A glass pump barrel needs a protective tube, which also guides the sliding sleeve and carries the ring that ends its stroke.

Measure heights from the valve block's flat shoulder, 37 mm across.
- **Block:** a boss with M28 × 1 outside thread rises from the shoulder to 9 mm. The housing round it has a 33.5 mm opening, up to 9 mm.
- **Glass:** 22 mm outside, ending at 135.0 mm.
- **Stop ring:** M27 × 1 inside thread, 10 mm long. It screws over your part's top and must seat on its end, level with the glass.
- **Sleeve:** its 27.3 mm guide ring, 2 mm high, slides and turns on your part. Its lower edge travels from 13.5 to 107.5 mm.

At the end of a stroke, the hand's 30 N pulls the stop ring upward, 16 mm off the axis. Knocks, splashes and steam at 121 °C also occur. We build 20,000 dispensers a year, with one each.

The part is a long tube, threaded at both ends, that has to stay straight and keep its length. PP with 30% glass is stiffer than plain PP and grows less with heat, and it resists splashes and steam.

The outside is 27 mm and parallel, so the sleeve has the same 0.3 mm of play over its whole travel. Two splits form it and open sideways, so it needs no draft. The bore does. It narrows from 24.0 mm at both ends to 22.6 mm in the middle, where the two cores meet, and clears the glass by 0.3 mm a side there.

The foot widens to 33 mm round the M28 thread and stops at 11.5 mm, 2 mm below the parked sleeve. Its recess is 9.5 mm deep, so the part seats on the shoulder and not on the boss.

The weakest section is the upper thread, about 25.8 mm at its root round a 24.0 mm bore. The off-centre pull gives 30/70 + 480/424 = 1.6 MPa.

The model, in CadQuery:

```python
"""Guard."""

import math
import cadquery as cq

DRAFT = 0.6
SLOPE = math.tan(math.radians(DRAFT))
PLAY = 0.3  # clearance round the glass at the bore's middle, a side
RIM_Z = 240
FLOOR_H = 41
BLOCK_H = 50
BOSS_D = 28
BORE = 18.4
GLASS_D = 22
GUARD_D = 27
BELL_D = 33
BELL_H = 11.5
MOST_ML = 25
PER_ML = 1000 / (math.pi / 4 * BORE**2)
STOP_THREAD = 10
SLEEVE_Z = 294.5
SCALE_H = 17.5
FLOOR_Z = RIM_Z + FLOOR_H
STROKE = MOST_ML * PER_ML
STOP_Z = SLEEVE_Z + SCALE_H + STROKE
GUARD_L = STOP_Z + STOP_THREAD - FLOOR_Z

r, waist, boss = GUARD_D / 2, GLASS_D / 2 + PLAY, BLOCK_H - FLOOR_H + 0.5
mouth = waist + GUARD_L / 2 * SLOPE

result = (
    cq.Workplane("XZ")
    .moveTo(BOSS_D / 2, 0)
    .lineTo(BELL_D / 2, 0)
    .lineTo(BELL_D / 2, BELL_H - 1)
    .tangentArcPoint((BELL_D / 2 - 1, BELL_H), relative=False)
    .lineTo(r, BELL_H)
    .lineTo(r, GUARD_L - 0.6)
    .lineTo(r - 0.6, GUARD_L)
    .lineTo(mouth, GUARD_L)
    .lineTo(waist, GUARD_L / 2)
    .lineTo(mouth, boss)
    .lineTo(BOSS_D / 2, boss)
    .close()
    .revolve(360, (0, 0), (0, 1))
)
```
